- The rail by which a glazier steers and turns a vacuum lifter from any side he can reach.
- Datum: the frame's middle, x toward the control box, z = 0 on top of the frame's four diagonal arms.
- Four upright posts, 25 mm in diameter, carry it on the arms' centre lines: two 360 mm out at ±45°, two 424 mm out at ±135°. They hold its middle line at z 72.
- The control box's lid lies under it at z 28.5, and gloved fingers need 30 mm between.
- On the −x side a lid of 235 × 260 mm, from x −435 to −200, must come off with the rail in place.
- Load: 300 N downward at the middle of the front.
- Outdoors, 300 a year.

The posts stand on diagonals, so the rail is an octagon whose sides cross each arm at right angles. Its sides lie 392 mm from its own centre, which is set 45 mm toward −x to meet all four posts.

Two corners are left out. The ends stand 491 mm apart, so the 260 mm wide lid passes between them.

Tube of 25 mm suits a gloved grip and leaves 72 − 12.5 − 28.5 = 31 mm for fingers. The front posts are 509 mm apart. A 300 N push at mid-span gives 300 × 0.509/4 = 38 N m, or 50 MPa with a 2 mm wall, so S235 is enough.

It is bent from a single tube. All six bends are 45° at a 75 mm radius, so one former serves them all. About 260 mm of straight tube remains between bends for the hands and the bender's clamp.

CAD program (CadQuery, mm):

```python
"""Handrail. The origin is the rail's own centre, level with the tube's middle line: x = -45, z = 72 from the brief's datum."""

import math
import cadquery as cq

RAIL_D, RAIL_WALL, RAIL_BEND = 25, 2, 75
RAIL_APOTHEM = 392
RAIL_END = 45  # past the middle of the last sides


def polar(r, angle):
    return r * math.cos(math.radians(angle)), r * math.sin(math.radians(angle))


def on_rail(angle, along):
    """A point on the rail's side that faces that angle, from the side's middle anticlockwise."""
    return cq.Vector(*polar(RAIL_APOTHEM, angle)) + cq.Vector(*polar(along, angle + 90))


# from a side's middle to where its bend begins
RAIL_STRAIGHT = (RAIL_APOTHEM - RAIL_BEND) * math.tan(math.radians(22.5))

start, end = on_rail(-135, -RAIL_END), on_rail(135, RAIL_END)

path = cq.Workplane("XY").moveTo(start.x, start.y)
for a in range(-135, 135, 45):
    bend = on_rail(a, RAIL_STRAIGHT)
    path = path.lineTo(bend.x, bend.y).tangentArcPoint(on_rail(a + 45, -RAIL_STRAIGHT), relative=False)
path = path.lineTo(end.x, end.y)

rail = (
    cq.Workplane(cq.Plane(origin=start, xDir=(0, 0, 1), normal=on_rail(-135, 0) - start))
    .circle(RAIL_D / 2)
    .circle(RAIL_D / 2 - RAIL_WALL)
    .sweep(path)
)

result = rail
```
